Rubber tracks on a 740 kg laden carrier run over these wheels, with the track's inner face 50 mm from the axle. Two rows of guide horns stand on that face, 19 mm either side of the middle; each is 14 mm wide at its foot, 9 at its tip and 20 high. The wheel turns on two 6203-2RS bearings, 17 x 40 x 12, whose outer faces lie 32 mm either side of the middle, with a 40 mm distance tube between their inner rings. Dirt shields 39 mm across stand still with the axle and reach from 33 to 35.5 mm. The frame's plates are 96.5 mm apart. On an edge one wheel may carry 3.6 kN, in grit and water. 3000 a year.

The horns call for a spool: two treads with a groove between. Turned from solid bar it would start at 5.4 kg and end near 1.5, so at 3000 a year I have it sand-cast in ductile iron round one core and turn only the treads, ends and bearing seats.

The groove is 58 mm wide at the treads and 48 at its floor, leaning as the horns do, which leaves at least 1.4 mm a side. Its 51 mm floor clears the tips by 4.5 mm and still leaves 5.5 mm of iron round the bearings. Over the treads it is 88 mm wide, 4 mm clear of each plate.

An 8 mm dish in each end takes out idle iron. The seats begin at its floor, 4 mm outside the bearings, so the shields run inside their mouths. One seat is 16 mm deep and the other 16.5: the distance tube alone then spaces the bearings, and the balls aren't squeezed.

The model, in build123d:

```python
"""Roller. Its two treads run either side of the track's guide horns."""

from build123d import *

PRESS = 0.02
LEAD_IN = 0.8
ROLLER_BEARING = (17, 40, 12, 24.4)  # 6203-2RS: bore, outside, width, inner ring's land
ROLLER_D, ROLLER_W, ROLLER_GAP = 100, 88, 58
ROLLER_WAIST, ROLLER_CORE = 51, 34
DISH_D, DISH_DEPTH, DRAFT, FLANK, CAST_R = 86, 8, 2, 5, 4
DISH_FLOOR = ROLLER_W / 2 - DISH_DEPTH
ROLLER_SEAT = 32
SEAT_FLOAT = 0.5  # a wheel's outer seat is this much deeper, so that the sleeve alone spaces the bearings
SIDES = (-1, 1)


def rims(part, radius):
    """The circular edges of that radius."""
    return part.edges().filter_by(GeomType.CIRCLE).filter_by(lambda e: abs(e.radius - radius) < 0.001)


def ends(edges):
    """The lowest and the highest of them."""
    levels = edges.group_by(Axis.Z)
    return levels[0] + levels[-1]


def nearest(sketch, points):
    """The sketch's corners at those points."""
    return [sketch.vertices().sort_by_distance(p)[0] for p in points]


def roller_casting(stock=0):
    """The spool without its hollow; stock is added to the treads and the ends."""
    r, end = ROLLER_D / 2 + stock, ROLLER_W / 2 + stock
    waist, inside = ROLLER_WAIST / 2, ROLLER_GAP / 2
    flank = inside + FLANK * stock / (ROLLER_D / 2 - waist)
    half = [(waist, inside - FLANK), (r, flank), (r, end - stock / 2), (DISH_D / 2, end), (0, end)]
    with BuildPart() as spool:
        with BuildSketch(Plane.XZ) as profile:
            Polygon(*[(x, -z) for x, z in half[::-1]], *half, align=None)
            fillet(nearest(profile, [(waist, s * (inside - FLANK)) for s in SIDES]), CAST_R)
        revolve(axis=Axis.Z)
    return spool.part


def roller_core(beyond=0):
    """The cored bore with a dish at each end, which may run on beyond the ends."""
    end, floor = ROLLER_W / 2, DISH_D / 2 - DRAFT
    half = [(ROLLER_CORE / 2, DISH_FLOOR), (floor, DISH_FLOOR), (DISH_D / 2, end), (DISH_D / 2, end + beyond + 1), (0, end + beyond + 1)]
    with BuildPart() as core:
        with BuildSketch(Plane.XZ) as profile:
            Polygon(*[(r, -z) for r, z in half[::-1]], *half, align=None)
            fillet(nearest(profile, [(floor, s * DISH_FLOOR) for s in SIDES]), CAST_R)
        revolve(axis=Axis.Z)
    return core.part


def seat_depths(bearing, mouth, face):
    """From the mouths to the shoulders of a wheel's inner (-1) and outer (1) seat."""
    return {end: mouth - face + bearing[2] + SEAT_FLOAT * (end > 0) for end in SIDES}


ROLLER_SEATS = seat_depths(ROLLER_BEARING, DISH_FLOOR, ROLLER_SEAT)


def bearing_seats(bearing, mouth, depths):
    """A wheel's two press seats for the outer rings, with their lead-ins."""
    r = (bearing[1] - PRESS) / 2
    with BuildPart() as seats:
        with BuildSketch(Plane.XZ):
            for end, depth in depths.items():
                half = [(0, mouth - depth), (r, mouth - depth), (r, mouth - LEAD_IN), (r + LEAD_IN, mouth), (0, mouth)]
                Polygon(*[(x, end * z) for x, z in half[::end]], align=None)
        revolve(axis=Axis.Z)
    return seats.part


spool, core, seats = roller_casting(), roller_core(), bearing_seats(ROLLER_BEARING, DISH_FLOOR, ROLLER_SEATS)
with BuildPart() as roller:
    add(spool)
    chamfer(ends(rims(roller, ROLLER_D / 2)), LEAD_IN)
    add(core, mode=Mode.SUBTRACT)
    add(seats, mode=Mode.SUBTRACT)

result = roller.part
```
